Behind the motor of a robot joint, something must carry two encoder reading heads and a thin 25 × 32 × 4 mm bearing on the joint's axis, and take 15 W from a circuit board lying 3 mm behind it through a 72 × 23 mm soft pad centred 38.5 mm out at 90°. It rests on four Ø18 metal pillars on Ø130 at 51°, 129°, 231° and 309°, clamped by M4 studs; the heads take M2.5 screws at radius 35.5 mm (229.8° and 256.2°) and 24.5 mm (285.8° and 324.2°), and two M3 screws at x ±13, y 18.5 hold the board, all seen from the encoder side. Leads pass at 0°, 90°, 180° and 270° in strips 40 mm wide from radius 55 mm outwards, the opening for fitting is Ø150, there is 6 mm of depth, and 450 are needed a year.

Heat decides the material: the plate has to spread 15 W from the pad to four pillars, so it is a 5 mm disc of 6061. It stays bare, because anodising would insulate the earth path through the pillars.

At Ø142 it passes the Ø150 opening with 4 mm to spare all round. The disc is turned, which also gives the bearing's seat true to the axis: Ø32.02, 4 mm deep, with a 1 mm lip behind it. The 0.02 mm of play is for a retaining compound.

Four notches, 44 mm wide and starting at radius 53 mm, let the leads by. The pad ends at 50 mm, so it keeps 3 mm of metal beyond its edge, and the metal left between the notches carries the pillar holes. The M2.5 and M3 holes are tapped right through, which is simple in a thin plate and leaves no blind ends for chips.

The part in CadQuery (millimetres):

```python
"""Large sensor plate."""

import math
import cadquery as cq

EDGE = 0.5
FINE = 0.3
BOND = 0.02
PILLAR_ANGLES = (51, 129, 231, 309)  # from x, seen from the encoder side
MOTOR_HEAD, OUTPUT_HEAD = (243, 22), (305, 32)  # reading heads: middle and half span, degrees

tube_bearing_d, tube_bearing_w = 32, 4
motor_ring_d, output_ring_d = 64, 42
head_screw = 2.5
board_d = 142
plate = 5
pillar_circle, pillar_clear = 130, 4.5
pad_screw = 3
pad_screws = [(-13, 18.5), (13, 18.5)]  # keep the board flat on its pad, where the posts stand far apart
notch_width, notch_inner, notch_radius = 44, 53, 2.2  # width and inner radius of the cable notches


def polar(radius, angle):
    return radius * math.cos(math.radians(angle)), radius * math.sin(math.radians(angle))


def on_circle(d, angles):
    return [polar(d / 2, angle) for angle in angles]


def head_spots(ring_d, middle, span):
    outer = ring_d / 2 + 7
    return [polar(outer - 3.5, middle + side * 0.6 * span) for side in (-1, 1)]


seat, lip = tube_bearing_d + BOND, tube_bearing_d - 2

disc = (
    cq.Workplane("XY")
    .circle(board_d / 2)
    .extrude(-plate)
    .faces("|Z")
    .edges()
    .chamfer(EDGE)
)
disc = disc.faces(">Z").workplane(origin=(0, 0, 0)).cboreHole(lip, seat, tube_bearing_w)
disc = disc.faces(">Z").edges(cq.selectors.RadiusNthSelector(0)).chamfer(FINE)
disc = disc.faces("<Z").edges(cq.selectors.RadiusNthSelector(0)).chamfer(FINE)

# Cable notches in the rim
notch_length = board_d / 2 - notch_inner + 2 * notch_radius
notches = (
    cq.Workplane("XY")
    .polarArray(notch_inner + notch_length / 2, 0, 360, 4)
    .rect(notch_length, notch_width)
    .extrude(-plate)
    .edges("|Z")
    .fillet(notch_radius)
)

# Pillars, reading heads and board screws
reading_heads = head_spots(motor_ring_d, *MOTOR_HEAD) + head_spots(output_ring_d, *OUTPUT_HEAD)
pillar_holes = (
    cq.Workplane("XY")
    .pushPoints(on_circle(pillar_circle, PILLAR_ANGLES))
    .circle(pillar_clear / 2)
    .extrude(-plate)
)
head_holes = cq.Workplane("XY").pushPoints(reading_heads).circle(head_screw / 2).extrude(-plate)
board_holes = cq.Workplane("XY").pushPoints(pad_screws).circle(pad_screw / 2).extrude(-plate)

result = disc.cut(notches).cut(pillar_holes).cut(head_holes).cut(board_holes)
```
